A robot's lift screw is turned by this gear, which rises 75 mm with the screw while its pinion stays at one height. One is needed per robot, 1,000 a year.

What it meets, with heights from the face of the drum that it hangs under:

- Pinion: 18 teeth, module 3, 20° pressure angle, axis 243 mm from the gear's.
- Drum: eight M8 threads on a 396 mm circle, the first at 0°, an 8 mm dowel at 22.5° and a diamond pin for an 8 mm hole at 202.5°.
- Fixed nut, 346 mm across, with two flat covers whose corners reach radius 178; the gear passes both along its climb.
- Fixed ring on that nut, 370 mm across: the gear must run against it as the upper hard stop.
- Fixed faces 32 mm below the datum when the lift is down.

Peak torque is 600 N m. The teeth are greased and run in warehouse dust. Some play must remain when load draws the axes together.

Centre distance and pinion settle the teeth: 2 × 243 / 3 − 18 = 144. At the 216 mm pitch radius, 600 N m is 2.8 kN. On a face 25.4 mm wide that gives about 2,800 / (25.4 × 3 × 0.45) = 82 MPa at the tooth root, which C45 bears without hardening. The teeth are hobbed, and each is 0.15 mm thin for play.

The bore is 360 mm. It clears the nut by 7 mm and the corners of its covers by 2 mm, yet reaches 5 mm under the 370 mm ring, so the gear itself is the stop.

Below the gear 6.6 mm are left, less than an M8 head is high. The eight heads therefore sit in counterbores 15 mm across and 9 deep, which still leave over 6 mm to the tooth roots. Two reamed 8 mm holes centre the gear on the drum, so the screws only clamp.

The part in CadQuery (millimetres):

```python
"""Ring gear. z = 0 is its lower face, with the counterbores; the drum's face lies at z = 25.4."""

import math
import cadquery as cq

MODULE = 3
GEAR_TEETH = 144
BACKLASH = 0.15
GEAR_T = 25.4
GEAR_BORE = 360
GEAR_PCD = 396
GEAR_SCREWS = 8


def polar(r, angle):
    return r * math.cos(math.radians(angle)), r * math.sin(math.radians(angle))


CLEAR = {3: 3.4, 4: 4.5, 5: 5.5, 6: 6.6, 8: 9, 10: 11, 12: 13.5}


def gear_outline(teeth):
    """Involute teeth of 20 degrees, the first on +x."""
    pitch = MODULE * teeth / 2
    base, tip, root = pitch * math.cos(math.radians(20)), pitch + MODULE, pitch - 1.25 * MODULE

    def half_width(r):
        roll = math.acos(base / r)
        return math.degrees((math.pi * MODULE / 2 - BACKLASH) / (2 * pitch) + math.tan(math.radians(20)) - math.radians(20) - math.tan(roll) + roll)

    radii = [root + (tip - root) * f for f in (0, 0.15, 0.4, 0.7, 1)]
    step = 360 / teeth
    outline = cq.Workplane("XY").moveTo(*polar(root, -half_width(root)))
    for k in range(teeth):
        middle = k * step
        up, down = ([polar(r, middle + s * half_width(r)) for r in radii] for s in (-1, 1))
        outline = (
            outline.spline(up[1:], includeCurrent=True)
            .threePointArc(polar(tip, middle), down[-1])
            .spline(down[-2::-1], includeCurrent=True)
            .threePointArc(polar(root, middle + step / 2), polar(root, middle + step - half_width(root)))
        )
    return outline.close()


GEAR_COUNTERBORE = (15, 9)

gear = (
    gear_outline(GEAR_TEETH)
    .moveTo(0, 0)
    .circle(GEAR_BORE / 2)
    .extrude(GEAR_T)
    .polarArray(GEAR_PCD / 2, 180 / GEAR_SCREWS, 360, 2)
    .circle(8 / 2)
    .cutBlind(GEAR_T)
    .polarArray(GEAR_PCD / 2, 0, 360, GEAR_SCREWS)
    .circle(CLEAR[8] / 2)
    .cutBlind(GEAR_T)
    .polarArray(GEAR_PCD / 2, 0, 360, GEAR_SCREWS)
    .circle(GEAR_COUNTERBORE[0] / 2)
    .cutBlind(GEAR_COUNTERBORE[1])
)

result = gear
```
